- The lever of a balance's cell: a strip pulls its short arm down, a coil holds its long arm.
- Datum: pivot line (y = 0 rearward, z = 0 up), x = 0 in the middle.
- Two pivot strips, 8 mm wide, lie on a front face at y = 0: M3 at x = ±22, z = -6.
- Pulling strip on a front face at y = -6: M3 at z = 6. It bends at z = 0.
- From y = 12 to 19 it passes the frame's wall, in a gap 24 mm wide and open above z = -7. Beside the gap the wall's top juts forward to y = 0, from z = 2 up.
- Coil hub under the beam at y = 48, z = 1, with an M3 screw from above.
- From y = 20 to 76 it runs in a channel 12 mm wide, z = -1.5 to 6.5.
- A light beam crosses along x at y = 81, z = 3, in a 5 mm gap. It must pass through a 1 mm opening, and never over the top.
- A stop at y = 94 meets the top edge at z = 6, after 1 mm of rise.
- Overload: 50 N on the strip.
- Beside a magnet; 3,000 a year.

A light, non-magnetic lever with a crossbar, a slender arm and a thin tail would waste most of a milled billet. I die cast it in A380 aluminium and leave at least 0.5 mm on the flexure seats, which are then milled.

The crossbar is 53 mm long and takes both pivot strips. The nose overhangs to y = -6 and ends at z = 2, above the pulling strip's bending zone. From there the web tapers to an arm 6 mm wide and 4 mm high, which leaves 3 mm at each side of the channel.

Behind the coil the arm thins to a 1.5 mm vane for the light gap. It has a drilled 1 mm hole, and a shade 2 mm higher that blocks light over the top when the vane is down. Its top edge, at z = 5, gives the 1 mm to the stop.

In overload the stop takes 50 x 6 / 94 = 3.2 N. At the coil screw's 3.2 mm hole that means about 20 MPa.

CAD program (CadQuery, mm):

```python
"""Coil beam. The brief's datum, the pivot line, lies here at y = -46, z = 56; the axes point the same way."""

import cadquery as cq

HINGE_REACH = 6
PIVOT_Y, PIVOT_Z, SHORT_ARM, LONG_ARM = -46, 56, 6, 48
INNER_X = 22
CELL_TOP = 66
FRONT_WALL = (-34, -27)
REAR_WALL = (31, 39)
STOCK = 0.5
SLIT_D = 1
BEAM_W, BEAM_UNDER, BEAM_TOP, VANE_T, VANE, VANE_SHADE, CROSSBAR = 6, 57, 61, 1.5, (30, 53), (6, 2), (53, 6, 9)
STRIP_THREAD = 6
PITCH = {2.5: 0.45, 3: 0.5, 4: 0.7, 5: 0.8, 8: 1.25}
NOSE_Y = PIVOT_Y - SHORT_ARM
COIL_Y = PIVOT_Y + LONG_ARM
PULLER_TOP = PIVOT_Z + HINGE_REACH
SENSOR_Y = sum(REAR_WALL) / 2
BEAM_CHIN = PIVOT_Z + 2
SLIT_Z = (BEAM_UNDER + BEAM_TOP) / 2


def both(x, *rest):
    return [(-x, *rest), (x, *rest)]


def tapped(plane, size, depth):
    """A blind tapped hole, drilled three pitches deeper than its thread."""
    thread = cq.Workplane(plane).circle(size / 2).extrude(-depth)
    drill = cq.Workplane(plane).circle((size - PITCH[size]) / 2).extrude(-(depth + 3 * PITCH[size]))
    return thread.union(drill)


def beam_casting():
    """Web, crossbar and vane, parted at x = 0, with stock on the flexure seats."""
    length, depth, height = CROSSBAR
    z, nose, face, chin = PIVOT_Z - HINGE_REACH, NOSE_Y - STOCK, PIVOT_Y - STOCK - 0.6, BEAM_CHIN - STOCK
    web = (
        cq.Workplane("YZ")
        .polyline([
            (face + 1, z), (PIVOT_Y + depth - 1, z), (FRONT_WALL[1], BEAM_UNDER), (VANE[0], BEAM_UNDER),
            (VANE[0], BEAM_TOP), (FRONT_WALL[1], BEAM_TOP), (PIVOT_Y + 3, CELL_TOP), (nose, CELL_TOP),
            (nose, chin), (face + 1, chin),
        ])
        .close()
        .extrude(BEAM_W / 2, both=True)
        .edges("|X")
        .fillet(0.8)
    )
    crossbar = (
        cq.Workplane("YZ", origin=(0, (face + PIVOT_Y + depth) / 2, z))
        .placeSketch(cq.Sketch().rect(PIVOT_Y + depth - face, height).vertices().fillet(1.5))
        .extrude(length / 2, both=True, taper=1.2)
    )
    vane = (
        cq.Workplane("YZ", origin=(0, sum(VANE) / 2 - 0.5, (BEAM_UNDER + BEAM_TOP) / 2))
        .rect(VANE[1] - VANE[0] + 1, BEAM_TOP - BEAM_UNDER)
        .extrude(VANE_T / 2, both=True)
    )
    # no light passes over the vane when it is down
    shade = (
        cq.Workplane("YZ", origin=(0, SENSOR_Y, BEAM_TOP))
        .placeSketch(cq.Sketch().rect(VANE_SHADE[0], 2 * VANE_SHADE[1]).vertices().fillet(0.8))
        .extrude(VANE_T / 2, both=True)
    )
    return web.union(crossbar).union(vane.union(shade))


nose_cut = cq.Workplane("XY", origin=(0, NOSE_Y - 20, PIVOT_Z - 20)).box(80, 20, 40, centered=(True, False, False))
chin_cut = cq.Workplane("XY", origin=(0, PIVOT_Y - 20, BEAM_CHIN - 20)).box(80, 20, 20, centered=(True, False, False))
puller_hole = tapped(cq.Plane.named("XZ", origin=(0, NOSE_Y, PULLER_TOP)), 3, STRIP_THREAD)
hinge_holes = (
    cq.Workplane("XZ", origin=(0, PIVOT_Y, PIVOT_Z - HINGE_REACH))
    .pushPoints(both(INNER_X, 0))
    .circle(1.5)
    .extrude(-8)
)
coil_hole = cq.Workplane("XY", origin=(0, COIL_Y, BEAM_TOP)).circle(1.6).extrude(-6)
slit = cq.Workplane("YZ", origin=(0, SENSOR_Y, SLIT_Z)).circle(SLIT_D / 2).extrude(VANE_T, both=True)

result = (
    beam_casting()
    .cut(nose_cut)
    .cut(chin_cut)
    .cut(puller_hole)
    .cut(hinge_holes)
    .cut(coil_hole)
    .cut(slit)
)
```
